- Closes the strap just below the knee on a leg brace, and is opened and closed by the wearer several times a day.
- It joins the free end of a strap 50 mm wide and 1 mm thick. The strap has run through a loop and folded back over itself.
- The stretch of strap underneath has a loop pile on its outer face, which the tab must grip.
- As the brace is drawn, that stretch dips under a rail of the left side frame about 196 mm from the loop. Beyond that there is no pile to grip.
- The strap carries up to 232 N. The fold at the loop halves this, so the tab sees about 116 N along its length.
- Sweat, skin contact at the edges, and washing by hand.
- 20 a year.

A closure that grips pile and opens by peeling calls for hook tape. It is laser-cut from 1.5 mm stock at the strap's own width of 50 mm, so no edge stands out to catch.

The tab is 82 mm long. The first 11 mm overlap the strap's end and are welded to it ultrasonically. The tool leaves 24 short grooves side by side across the width, at 2 mm pitch and 0.3 mm deep, on the outer face. The other 71 mm grip the pile: about 3,340 mm² after the rounded corners, so 116 N is a shear of 0.035 N/mm². For this the tab starts 102 mm from the loop and ends about 12 mm short of the rail, which leaves room to pull the strap tighter. If it started 142 mm from the loop, its last 27 mm would lie over the rail. Only 44 mm would grip, about 2,200 mm², and the shear would be 0.053 N/mm². The strap's designer is asked to cut its free end 40 mm shorter to suit, so that it ends 113 mm from the loop, under the end of the weld. A slimmer leg needs it shorter still. The tape's grade has to be tested when worn and damp against 0.053 N/mm², which a strap left too long would give.

The tip has corners of 22 mm radius. Square corners would lift first when clothing rubs over them.

The part in build123d (millimetres):

```python
"""Upper calf tab."""

import math
from collections import namedtuple
from build123d import *

HINGE_X = 104  # middle of the leg to the middle of each fork
AXIS_Z = 38  # knee axis above the bench
FIT = 0.2
SLIDE = 0.5
BAR_W = 36
THIGH_L, THIGH_T, THIGH_END_T = 170, 7, 11
CALF_L, CALF_T = 226, 11
TOE_IN, TOE_FROM = 6, 40  # the calf bars run in toward the leg from here on
TOE_TO = 186  # from here they run straight again, so that the socket lies midway between their faces
CHEEK_T = 7
SLOT = 7.8
INNER_STRAP_AT = 109  # either side of the pivot
CARRIER_L = 68
CARRIER_T = 5
RAIL_T = 7.5
STRAP_GAP = 3
WING_IN = 5  # the rails of an end carrier stand this much nearer the leg than its web
TONGUE_T = 5
SHOULDER_GAP = 0.2
STRAP_W, STRAP_T = 50, 1
HOOK_T = 1.5  # hook tape
TAB_L, TAB_ROUND, SEAM_L = 82, 22, 11
RIBS, RIB_PITCH, RIB_L, RIB_W, RIB_DEPTH = 24, 2, 9, 0.6, 0.3
LOOP_BAR, LOOP_SPAN = 6, 13  # heavy strap loop for 50 mm webbing: its section, and bar to bar
WRAP_T = 5
GRIP_L = 32  # two-sided hook tape in the fold at the ankle strap's loop: it opens, and the strap is cut to 260 over the shin's girth
PLATE_TILT = 15
LEVEL_AT = (7, 64)  # x and z of the strap under the plate's middle
SADDLE_R = 85
SADDLE_ARC = 36
FORK = SLOT / 2 + CHEEK_T  # outer faces of the cheeks
TOE = math.tan(math.radians(TOE_IN))
LIP = BAR_W / 2 + FIT
STRAP_AT = LIP + STRAP_GAP / 2
END_STRAP_AT = SHOULDER_GAP + CARRIER_L / 2  # beyond the end of each bar
CALF_END = FORK - (TOE_TO - TOE_FROM) * TOE  # outer face of the calf bar's end
THIGH_SEAT = THIGH_T / 2 - THIGH_END_T
CALF_SEAT = -8.5
THIGH_SKIN, CALF_SKIN = ((thick - TONGUE_T - SLIDE) / 2 for thick in (THIGH_END_T, CALF_T))  # on each side of a socket
THIGH_SOCKET, CALF_SOCKET = THIGH_SEAT + THIGH_SKIN + TONGUE_T / 2, CALF_END - CALF_T + CALF_SKIN + TONGUE_T / 2  # middle of the tongues


def polar(radius, degrees):
    return radius * math.cos(math.radians(degrees)), radius * math.sin(math.radians(degrees))


Stretch = namedtuple("Stretch", "x z heading length radius")  # radius 0: straight


def lay(stations):
    """The straights and arcs of a band, from its first station to its last."""
    run = []
    for (x0, z0, r0), (x1, z1, r1) in zip(stations, stations[1:]):
        apart = math.hypot(x1 - x0, z1 - z0)
        heading = math.atan2(z1 - z0, x1 - x0) - math.asin((r1 - r0) / apart)
        if run:
            before = run[-1].heading
            turn = math.copysign((heading - before) * math.copysign(1, r0) % math.tau, r0)
            run.append(Stretch(x0 + r0 * math.sin(before), z0 - r0 * math.cos(before), before, turn * r0, r0))
        run.append(Stretch(x0 + r0 * math.sin(heading), z0 - r0 * math.cos(heading), heading, math.sqrt(apart**2 - (r1 - r0) ** 2), 0))
    return run


def length(run):
    return sum(part.length for part in run)


def along(part, s, lift=0):
    """x, z and heading at s along one stretch, and lift to its left."""
    turn = s / part.radius if part.radius else 0
    chord = 2 * part.radius * math.sin(turn / 2) if part.radius else s
    heading, middle = part.heading + turn, part.heading + turn / 2
    return part.x + chord * math.cos(middle) - lift * math.sin(heading), part.z + chord * math.sin(middle) + lift * math.cos(heading), heading


def place_at(run, s, lift=0):
    """The same along a whole run."""
    for part in run:
        if s <= part.length or part is run[-1]:
            return along(part, s, lift)
        s -= part.length


def plane_at(run, s, lift=0):
    """The band's own plane at s: X along it, Y across it, Z to its left."""
    x, z, heading = place_at(run, s, lift)
    return Plane((x, 0, z), (math.cos(heading), 0, math.sin(heading)), (-math.sin(heading), 0, math.cos(heading)))


def trimmed(run, start, size):
    """So much of a run, from start on."""
    kept = []
    for part in run:
        a, b = max(start, 0), min(start + size, part.length)
        if b - a > 1e-6:
            kept.append(Stretch(*along(part, a), b - a, part.radius))
        start -= part.length
    return kept


def beside(run, lift):
    """The run of a layer that lies to the left of this one."""
    return [Stretch(*along(p, 0, lift), p.length * (1 - lift / p.radius if p.radius else 1), p.radius and p.radius - lift) for p in run]


def over(station, lift):
    """The station of a layer that lies to the left of this one."""
    x, z, radius = station
    return x, z, radius - lift


def back_over(station, lift):
    """The same for a layer that runs the other way."""
    x, z, radius = over(station, lift)
    return x, z, -radius


def left_of(station):
    x, z, radius = station
    return -x, z, radius


LAP = WRAP_T + HOOK_T  # from one layer of a wrap to the next
ON_WRAP = (WRAP_T + HOOK_T + STRAP_T) / 2  # from a wrap to its strap, clear of the binding
ON_STRAP = (STRAP_T + HOOK_T) / 2  # from a strap to its hook tab
ROUND_BAR = (LOOP_BAR + STRAP_T) / 2
RAIL_R, SIDE_R = 2.5, 5  # a strap bends so round rail and bar
SEWN_END_Z, SEWN_NECK, SEWN_GAP = 31, 10, 0.1  # the end that is bar-tacked three times round the loop
PLEAT_R, RAMP_R = 1.5, 60  # the thigh straps' spare length lies folded under their wraps
UPPER_PLEAT, LOWER_PLEAT = (-54, 12), (-54, -18)  # x of the folds: the cuffs close on girths up to 560 and 490
FLANK_Z = (35, 41.5)  # a wrap lies flat on its hook patches between these
SHOULDER_R, HIP_R, BACK_R = 12, 20, 38  # a wrap's curves above and below its flanks
CROWN_Z = 66  # both calf wraps arch so high over the shin
CALF_CROWN = (-12, CROWN_Z - 150, -150)
UPPER_CREST, UPPER_FOLD = (-43, FLANK_Z[1] + SHOULDER_R - 60, -60), (42, 38, 14)
LOWER_CREST, LOWER_FOLD = (-43, 31, -40), (46, 39, 10)
HUMP = (*(a - b for a, b in zip(LEVEL_AT, polar(SADDLE_R, 90 - PLATE_TILT))), STRAP_T / 2 - SADDLE_R)  # the level's clip holds its strap in the saddle
SAG_R = 12  # the strap sags so on either side of it
FOLD_R, FOLD_LAP = 3, STRAP_T + HOOK_T  # the ankle strap's bend round its carrier, and from there to its folded end
CURL = (-74, 36, -10)
EYE_Z = CROWN_Z + ON_WRAP + STRAP_T + SEWN_GAP - ROUND_BAR  # the calf straps fold back level with the crown
OVER_RAIL = (91, 51, 20)  # the thigh straps come back over the right front rail
Cuff = namedtuple("Cuff", "y patch loop strap tab grip wrap edges")


def carrier_faces(seat=None, socket=None):
    """x of a strap's bend round the rails' inner corner, of the hook face, and of the bend round the outer corner, for an inner carrier on its seat or an end carrier in its socket."""
    if socket is None:
        inner = HINGE_X + seat - CARRIER_T
        return inner + 1, inner - HOOK_T, inner + RAIL_T - 1
    web = HINGE_X + socket - TONGUE_T / 2
    return web - WING_IN + 1, web - HOOK_T, web + TONGUE_T - 1


def shoulder(faces):
    return faces[1] - WRAP_T / 2 - SHOULDER_R, FLANK_Z[1], -SHOULDER_R


def front_rail(x):
    """The station of a strap under a front rail's corner."""
    return x, AXIS_Z + STRAP_AT + RAIL_R, RAIL_R


def cuff(y, faces, inner, flap, edges, bulge, front, eye, lean, tail, seam, pleat=None, trim=False):
    """One wrap with its strap. inner, flap: stations of the wrap's two ends; edges: its pattern, as (s, lower y, upper y).
    bulge: x and radius of the strap outside the left bar; front: its stations from rail to rail; eye, lean: the loop's upper bar
    and the way to its lower one; tail: the stations of the strap folded back, on which the hook tab rides; seam: how far from the loop the tab starts;
    trim: the end at the loop is not sewn but folded outward, pile to pile, on a grip of hook tape."""
    side = faces[1] - WRAP_T / 2
    hip, back = (side - HIP_R, FLANK_Z[0], -HIP_R), (side - BACK_R, STRAP_T / 2 + ON_WRAP + BACK_R, -BACK_R)
    far_back, far_hip, ramp, folds = left_of(back), left_of(hip), [], []
    if pleat:
        far_back, far_hip = (-back[0], back[1] + 4 * PLEAT_R, -BACK_R), (SHOULDER_R - side, FLANK_Z[0], -SHOULDER_R)
        ramp = [(pleat[1], far_back[1] - BACK_R - RAMP_R, RAMP_R)]
        folds = [(pleat[0], STRAP_T / 2 + PLEAT_R, -PLEAT_R), (pleat[1], STRAP_T / 2 + 3 * PLEAT_R, PLEAT_R)]
    wrap = lay([*inner, shoulder(faces), hip, back, *ramp, far_back, far_hip, left_of(shoulder(faces)), *flap])

    x, z = (a + b for a, b in zip(eye, polar(LOOP_SPAN, lean)))
    doubled = x - ROUND_BAR + STRAP_T + SEWN_GAP
    low, high = AXIS_Z - STRAP_AT, AXIS_Z + STRAP_AT
    rear_rail, bench = (faces[0], low - RAIL_R, RAIL_R), over(back, ON_WRAP)
    out, bend = bulge
    end = [(x - ROUND_BAR, SEWN_END_Z, 0), (x, z, -ROUND_BAR), (doubled + SIDE_R, z - SEWN_NECK, SIDE_R), (doubled - SIDE_R, low + SIDE_R, -SIDE_R), rear_rail]
    grip = None
    if trim:
        inside, level = x - ROUND_BAR, low + FOLD_LAP
        corner = (inside - FOLD_R, level + FOLD_R, -FOLD_R)
        fold = lay([(inside, z - SEWN_NECK, 0), corner, (faces[0], level, 0)])
        end = [(faces[0], low, 0), back_over(corner, FOLD_LAP), (inside + FOLD_LAP + SIDE_R, z - SEWN_NECK, -SIDE_R), (x, z, ROUND_BAR), corner, (faces[0], level - RAIL_R, RAIL_R)]
        grip = trimmed(beside(fold, ON_STRAP), 0, GRIP_L)
    to_loop = [*end, bench, *folds, over(far_back, ON_WRAP), left_of(rear_rail), (bend - out, low + bend, -bend), (bend - out, high - bend, -bend),
               *front, front_rail(faces[2]), (*eye, ROUND_BAR)]
    whole = lay(to_loop + tail)
    tab_from = length(whole[:2 * len(to_loop) - 2]) + seam
    tab = trimmed(beside(trimmed(whole, tab_from, 2 * TAB_L), -ON_STRAP), 0, TAB_L)
    loop = Plane((eye[0], y, eye[1]), (x - eye[0], 0, z - eye[1]), (eye[1] - z, 0, x - eye[0]))
    return Cuff(y, faces[1], loop, trimmed(whole, 0, tab_from + SEAM_L), tab, grip, wrap, edges)


def upper_thigh():
    faces = carrier_faces(socket=THIGH_SOCKET)
    folded = AXIS_Z + STRAP_AT
    return cuff(THIGH_L + END_STRAP_AT, faces,
                inner=[(-46, CURL[1] + CURL[2], 0), CURL, over(UPPER_CREST, -LAP), over(UPPER_FOLD, -LAP)], flap=[UPPER_CREST, UPPER_FOLD],
                edges=[(0, -22, 30), (50, -22, 32), (110, -26, 38), (170, -39, 44), (204, -32, 60), (235, -25, 54), (264, -25, 38), (308, -36, 38), (378, -34, 38),
                       (445, -22, 34), (490, -22, 30), (519, -27, 40), (549, -30, 47), (588, -37, 45), (633, -46, 36)],
                bulge=(112, 10), front=[], eye=(108, EYE_Z), lean=-56,
                tail=[OVER_RAIL, (43, folded + 60, -60), (0, folded, 0)], seam=2, pleat=UPPER_PLEAT)


def lower_thigh():
    faces = carrier_faces(seat=THIGH_SEAT)
    half = math.degrees(SADDLE_ARC / 2 / SADDLE_R)
    before, after = ((*(a + b for a, b in zip(HUMP, polar(SADDLE_R + SAG_R, 90 - PLATE_TILT + turn))), SAG_R) for turn in (half + 1, -half - 3))
    return cuff(INNER_STRAP_AT, faces,
                inner=[(-70, 52, 0), over(LOWER_CREST, -LAP), over(LOWER_FOLD, -LAP)], flap=[LOWER_CREST, LOWER_FOLD],
                edges=[(0, -44, 27), (47, -52, 28), (117, -56, 28), (174, -43, 33), (202, -43, 33), (240, -55, 30), (302, -55, 28), (368, -57, 28),
                       (414, -43, 34), (440, -46, 37), (481, -55, 28), (521, -65, 23), (565, -69, 22)],
                bulge=(115, 11), front=[front_rail(-faces[0]), over(LOWER_CREST, ON_WRAP), before, HUMP, after, over(shoulder(faces), ON_WRAP)], eye=(121, EYE_Z), lean=-110,
                tail=[OVER_RAIL, (40, 116.5, -60), (0, 55, 0)], seam=6, pleat=LOWER_PLEAT)


def calf_cuff(y, faces, overlap, tail, **rest):
    """The flap lies level on the inner end; overlap: x of the inner end and of the flap's end."""
    crown, drop = over(CALF_CROWN, ON_WRAP), (overlap[1], CROWN_Z + ON_WRAP - HIP_R, -HIP_R)
    return cuff(y, faces, inner=[(overlap[0], CROWN_Z - LAP, 0), (overlap[1], CROWN_Z - LAP - BACK_R, -BACK_R)], flap=[CALF_CROWN, (overlap[1], CROWN_Z, 0)],
                front=[front_rail(-faces[0]), crown, drop, front_rail(faces[0])], tail=[back_over(crown, STRAP_T + SEWN_GAP), *tail], **rest)


ANKLE_BULGE, ANKLE_R = 100, 8
CUFFS = {
    "Upper thigh": upper_thigh(),
    "Lower thigh": lower_thigh(),
    "Upper calf": calf_cuff(-INNER_STRAP_AT, carrier_faces(seat=CALF_SEAT), overlap=(-8, 51),
                            edges=[(0, -28, 48), (55, -35, 42), (100, -45, 31), (150, -47, 31), (215, -40, 38), (275, -34, 41),
                                   (322, -30, 49), (355, -31, 56), (400, -31, 56), (435, -33, 51), (470, -38, 43)],
                            bulge=(114, SIDE_R), eye=(106, EYE_Z), lean=-42, tail=[(-130, 70, 0)], seam=102),  # the tab ends 12 short of the left rail
    "Lower calf": calf_cuff(-CALF_L - END_STRAP_AT, carrier_faces(socket=CALF_SOCKET), overlap=(-18, 36),
                            edges=[(0, -47, 36), (45, -47, 39), (80, -44, 39), (114, -36, 28), (160, -38, 34), (225, -40, 34),
                                   (290, -38, 31), (335, -37, 28), (370, -45, 35), (420, -43, 38), (460, -37, 38)],
                            bulge=(ANKLE_BULGE, SIDE_R), eye=(101.5, EYE_Z), lean=-92,
                            tail=[(ANKLE_R - ANKLE_BULGE, 62.5, ANKLE_R), (-ANKLE_BULGE, 0, 0)], seam=177, trim=True),
}


def band_section(run, thickness):
    """The edge-on outline of a band, in the XZ plane."""
    with BuildSketch(Plane.XZ) as section:
        with BuildLine():
            for lift in (thickness / 2, -thickness / 2):
                for part in run:
                    start, middle, end = (along(part, f * part.length, lift)[:2] for f in (0, 0.5, 1))
                    ThreePointArc(start, middle, end) if part.radius else Line(start, end)
            for part, s in ((run[0], 0), (run[-1], run[-1].length)):
                Line(along(part, s, thickness / 2)[:2], along(part, s, -thickness / 2)[:2])
        make_face()
    return section.sketch


def hook_tab(cuff):
    with BuildPart() as tab:
        extrude(band_section(cuff.tab, HOOK_T), STRAP_W / 2, both=True)
        tip = plane_at(cuff.tab, TAB_L - TAB_ROUND / 2)
        with BuildSketch(tip):  # rounded tip
            with Locations((-TAB_ROUND / 2, 0)):
                Rectangle(2 * TAB_ROUND, 2 * STRAP_W, align=(Align.MIN, Align.CENTER))
            with Locations((TAB_ROUND / 2, 0)):
                RectangleRounded(TAB_L, STRAP_W, TAB_ROUND, align=(Align.MAX, Align.CENTER), mode=Mode.SUBTRACT)
        extrude(amount=2 * HOOK_T, both=True, mode=Mode.SUBTRACT)
        with BuildSketch(plane_at(cuff.tab, SEAM_L / 2, -HOOK_T / 2)):  # the ribs that welding presses into the seam are engraved
            with GridLocations(0, RIB_PITCH, 1, RIBS):
                Rectangle(RIB_L, RIB_W)
        extrude(amount=RIB_DEPTH, mode=Mode.SUBTRACT)
    return tab.part


result = hook_tab(CUFFS['Upper calf'])
```
